Everything in an 11 kg bench dispenser stands on this floor, 12 mm above the bench and wet in front; 300 are needed yearly. In mm from the middle (x) and the dividing wall (y, rearward), within ±237.6 to y 3, ±246 widening to ±251 behind, and y −114 to 186, it takes feet ±202/−88,148; tower tabs 20x6 −184,−34/6; M4 stays −187.5,−23.5/35,100; rail bed M4 −110,100/−36,−24, 5 mm dowels −140,130/−30; deck pillars M4 ±138/−12, −75,−5/−98; plastic shells' posts M4 ±226/−80,−14, ±214/−102, ±235/28, ±238/154; supply M3 172.5/55.5,88.5; driver M4 −169,−57/110; controller M3 −4,76/53,143; switch M3 107.5/−79.5,−60.5; drain socket M4 −40/−85; 9 mm spouts −100,0,100/−9.5, slid 3.5 rearward; 8 mm pipe −40/−102, from the front. Its rear holds an earthed mains inlet (28x48, x 185, 62 above bench, screws 38 apart), M8 hose outlet (−210, 25 up) and M3 cover screws (−170,0,170, 26 up).

So many neighbours have to agree in position that one laser cut should place them all. I take 2 mm DC01 steel, which holds pressed nuts and studs and gives the earth a metal path, and zinc plate it against the wet.

The rear edge is bent up 22 mm for the cover's screws and the hose outlet. Behind the inlet a 62 mm wide tongue rises to 96 mm above the bench, past the cut-out's top at 86. Three 4 mm holes take earth studs.

Fits are tight only where something is located. One dowel has a round hole and the other a slot; one tower tab has 0.2 mm of play and the other 1 mm. The posts get 7 x 4.5 slots, because plastic shells vary.

The spouts' slots are 12 wide and 3.5 longer than the spouts need, and the pipe has a notch open to the front. Eight 8 mm weep holes let out stray water.

The model, in FreeCAD:

```python
"""Floor. Its rear lip carries the mains inlet and the drain outlet, so that the cover comes off without them.

z = 0 is the floor's underside, 12 above the bench; y = 0 is the dividing wall's front face.
"""

import math
import FreeCAD as App
import Part
from FreeCAD import Vector

FRONT = Vector(0, -1, 0)
UP = Vector(0, 0, 1)
CLEAR = {3: 3.4, 4: 4.5, 5: 5.5}
CLINCH = {3: (4.2, 6.3, 1.5), 4: (5.4, 7.9, 2), 5: (6.4, 8.7, 2)}  # shank, body, height


def square(across, along=None, x=0, y=0):
    """Four points on a rectangle about x, y."""
    return [(x + i * across / 2, y + j * (along or across) / 2) for j in (-1, 1) for i in (-1, 1)]


def row(count, pitch, middle=0):
    return [middle + (k - (count - 1) / 2) * pitch for k in range(count)]


SKIRT_Z, WALL, DRAFT = 12, 2.8, 1.5  # the draft is the forming tool's
TAPER = math.tan(math.radians(DRAFT))
SHELL_HALF = 249
SHELL_DEPTH = 176
TOWER_X = -109
GATE_HALF = 237.6
GATE_TOP = 17.5
SET_BACK = 3.5
HOSE_PORT = (-210, 31)
BACK_T = 10
SEAM = 0.15
REAR_Y = SHELL_DEPTH + SEAM + BACK_T
BASE_HALF = 241
BASE_FRONT = -117
BASE_R = 19
DECK_Z = 75
DECK_T = 3
DRIP_Z, DRIP_PLAY = 8, 1.5  # spouts end 4 below the floor, and keep this far from their holes' rims
GUTTER_Z = GATE_TOP
GUTTER_DRAINS = [(x, -9.5) for x in row(3, 100)]
GUTTER_SPOUT = (9, 6, GUTTER_Z - DRIP_Z)
PILLARS = [(-138, -12), (138, -12), (-75, -98), (-5, -98)]
POST_HOLE = 12
FLOOR_T, FLOOR_GAP, FLOOR_LIP, LIP_HALF = 2, 1, 22, 220
FEET = square(404, 236, 0, 30)
NOSE_HALF, POST_SLOT = GATE_HALF - 0.4, 7  # the slots take up the shells' shrinkage
WEEP_D, WEEPS = 8, [(x, y) for y, xs in ((-92, row(2, 250)), (-12, row(2, 410)), (14, row(3, 150, 40)), (166, [-176])) for x in xs]  # in the base, behind the wall and by the drain outlet
DOWEL = (5, 10)
DOWELS = [(x, -30) for x in row(2, 270, -5)]
TAB, TABS = (20, 1.8), row(2, 150, TOWER_X)  # they locate the pump bracket
LIP_SCREWS = [(x, 26) for x in row(3, 170)]
INLET_AT = (185, 62)
INLET_CUT = (28, 48)
INLET_SCREWS = 38
INLET_WALL = (62, 96)
DRAIN_AT = (HOSE_PORT[0], 25)
PANEL_T = 3
BRACKET_T = 6
BRACKET_BACK = PANEL_T + BRACKET_T
STAY_X = (-202, -38)
STAY_HOLE = 14.5
STAY_ALONG = (26, 91)
SLOT_X = -47.5
ARM_T = 4
STRIP_W = 10
ARM_X = SLOT_X - ARM_T / 2
TIP_X = ARM_X + ARM_T + 0.5 + STRIP_W / 2
SWITCH_SCREWS = row(2, 19)
CARRIER_X = 57.5
DRAIN_Y = -85
PAN_DEPTH = 17
PIPE, PIPE_Y = (8, 6, DECK_Z - DECK_T - PAN_DEPTH - DRIP_Z), -102
BED_SCREWS = square(210, 12, -5, -30)
CRANK_W = 40
FLAG_Y = -70
CARRIER_SWITCH = (CARRIER_X + CRANK_W / 2 + 30, FLAG_Y)
SUPPLY = (129, 97, 30)
SUPPLY_AT = (159, 72)
SUPPLY_SCREWS = [(78 - SUPPLY[0] / 2, y) for y in row(2, 33)]  # the LRS-100's two M3 holes, 78 from its terminal end
DRIVER_AT = (-113, 110)
DRIVER_SCREWS = row(2, 112)
BOARD_AT = (36, 98)
BOARD_SCREWS = square(80, 90)
EARTH_AT = [(145, 135), (120, 135), (120, 160)]


def holes(points, way, d, depth):
    """Cylinders that stand on the points and rise along way."""
    return [Part.makeCylinder(d / 2, depth, Vector(*p), way) for p in points]


def outline(corners):
    """A face through corners (x, y, z) or (x, y, z, radius)."""
    points = [Vector(*c[:3]) for c in corners]
    bends = []
    for k, corner in enumerate(corners):
        p, r = points[k], corner[3] if len(corner) > 3 else 0
        if r:
            a = (points[k - 1] - p).normalize()
            b = (points[(k + 1) % len(points)] - p).normalize()
            half_angle = a.getAngle(b) / 2
            run = r / math.tan(half_angle)
            middle = p + (a + b).normalize() * (r / math.sin(half_angle) - r)
            bends.append((p + a * run, middle, p + b * run))
        else:
            bends.append((p, None, p))
    edges = []
    for (start, middle, end), following in zip(bends, bends[1:] + bends[:1]):
        if middle is not None:
            edges.append(Part.Arc(start, middle, end).toShape())
        edges.append(Part.makeLine(end, following[0]))
    return Part.Face(Part.Wire(edges))


def slot(x, y, centres, width, rotation=0):
    """A slot through the floor, with its ends' centres this far apart."""
    h, r = centres / 2, width / 2
    a, b, c, d = Vector(-h, -r, 0), Vector(h, -r, 0), Vector(h, r, 0), Vector(-h, r, 0)
    face = Part.Face(Part.Wire([
        Part.makeLine(a, b),
        Part.Arc(b, Vector(h + r, 0, 0), c).toShape(),
        Part.makeLine(c, d),
        Part.Arc(d, Vector(-h - r, 0, 0), a).toShape(),
    ]))
    face.Placement = App.Placement(Vector(x, y, 0), App.Rotation(UP, rotation))
    return face.extrude(UP * FLOOR_T)


def at_z(points, z):
    return [(x, y, z) for x, y in points]


def side_x(y, z=SKIRT_Z, inset=0):
    """Half the rear shell's width; it narrows to the front and to the top."""
    return SHELL_HALF - inset + (y - z + SKIRT_Z) * TAPER


POST_IN = WALL + FLOOR_T * TAPER + POST_HOLE
BASE_POSTS = ([(s * (BASE_HALF - POST_IN), y) for s in (-1, 1) for y in (-80, -14)]
              + [(x, BASE_FRONT + POST_IN) for x in (-214, 214)])
SHELL_POSTS = [(s * side_x(y, inset=POST_IN), y) for s in (-1, 1) for y in (28, 154)]
STAY_FEET = [(x + STAY_HOLE, BRACKET_BACK + y) for x in STAY_X for y in STAY_ALONG]
CARRIER_SWITCH_SCREWS = [(CARRIER_SWITCH[0], CARRIER_SWITCH[1] + y) for y in SWITCH_SCREWS]
SUPPLY_FEET = [(SUPPLY_AT[0] + x, SUPPLY_AT[1] + y) for x, y in SUPPLY_SCREWS]
DRIVER_FEET = [(DRIVER_AT[0] + x, DRIVER_AT[1]) for x in DRIVER_SCREWS]
BOARD_FEET = [(BOARD_AT[0] + x, BOARD_AT[1] + y) for x, y in BOARD_SCREWS]
INLET_FIXINGS = [(x, INLET_AT[1]) for x in row(2, INLET_SCREWS, INLET_AT[0])]

edge, front, (inlet_x, inlet_z) = REAR_Y - 2 * FLOOR_T, BASE_FRONT + WALL + FLOOR_GAP, INLET_AT
half = [(NOSE_HALF, front, 0, BASE_R - WALL - FLOOR_GAP), (NOSE_HALF, WALL + FLOOR_GAP, 0, 1),
        (side_x(0, inset=WALL + FLOOR_GAP), WALL + FLOOR_GAP, 0, 6), (side_x(edge, inset=WALL + FLOOR_GAP), edge, 0, 6)]
(left, right), top = row(2, INLET_WALL[0], inlet_x), INLET_WALL[1] - SKIRT_Z

plate = outline(half + [(-x, y, z, r) for x, y, z, r in half[::-1]]).extrude(UP * FLOOR_T)
lip = outline([
    (-LIP_HALF, edge - 5, 0),
    (-LIP_HALF, REAR_Y, 0, 2 * FLOOR_T),
    (-LIP_HALF, REAR_Y, FLOOR_LIP),
    (-LIP_HALF, REAR_Y - FLOOR_T, FLOOR_LIP),
    (-LIP_HALF, REAR_Y - FLOOR_T, FLOOR_T, FLOOR_T),
    (-LIP_HALF, edge - 5, FLOOR_T),
]).extrude(Vector(2 * LIP_HALF, 0, 0))
inlet_wall = outline([(left, REAR_Y, FLOOR_LIP), (right, REAR_Y, FLOOR_LIP),
                      (right, REAR_Y, top, 5), (left, REAR_Y, top, 5)]).extrude(FRONT * FLOOR_T)
floor = plate.multiFuse([lip, inlet_wall]).removeSplitter()

cuts = [outline([(x, REAR_Y, z, 2) for x, z in (
    (inlet_x - INLET_CUT[0] / 2, inlet_z - SKIRT_Z - INLET_CUT[1] / 2),
    (inlet_x + INLET_CUT[0] / 2, inlet_z - SKIRT_Z - INLET_CUT[1] / 2),
    (inlet_x + INLET_CUT[0] / 2, inlet_z - SKIRT_Z + INLET_CUT[1] / 2),
    (inlet_x - INLET_CUT[0] / 2, inlet_z - SKIRT_Z + INLET_CUT[1] / 2),
)]).extrude(FRONT * FLOOR_T)]
for d, points in ((CLINCH[3][0], LIP_SCREWS), (CLEAR[3], INLET_FIXINGS), (8.3, [DRAIN_AT])):
    cuts += holes([(x, REAR_Y, z - SKIRT_Z) for x, z in points], FRONT, d, FLOOR_T)
for d, points in ((CLEAR[4], BED_SCREWS + PILLARS), (CLEAR[3], SUPPLY_FEET), (4, EARTH_AT), (DOWEL[0] + 0.15, DOWELS[:1]), (CLEAR[5], [(TIP_X, DRAIN_Y)]),
                  (WEEP_D, WEEPS), (CLINCH[4][0], FEET + STAY_FEET + DRIVER_FEET), (CLINCH[3][0], BOARD_FEET + CARRIER_SWITCH_SCREWS)):
    cuts += holes(at_z(points, 0), UP, d, FLOOR_T)
for x, y in BASE_POSTS + SHELL_POSTS:
    cuts.append(slot(x, y, POST_SLOT - CLEAR[4], CLEAR[4]))
cuts.append(slot(*DOWELS[1], 2 - 0.15, DOWEL[0] + 0.15))
for x, y in GUTTER_DRAINS:
    cuts.append(slot(x, y - SET_BACK / 2, SET_BACK, GUTTER_SPOUT[0] + 2 * DRIP_PLAY, rotation=90))
# the drip pipe slides into this notch with the base
cuts.append(slot(TIP_X, front, 2 * (PIPE_Y - front), PIPE[0] + 2 * DRIP_PLAY, rotation=90))
for x, play in zip(TABS, (0.2, 1)):
    across, along = TAB[0] + play, BRACKET_T + 0.3
    cuts.append(Part.makeBox(across, along, FLOOR_T, Vector(x - across / 2, PANEL_T + BRACKET_T / 2 - along / 2, 0)))

result = floor.cut(cuts)
Part.show(result)
```
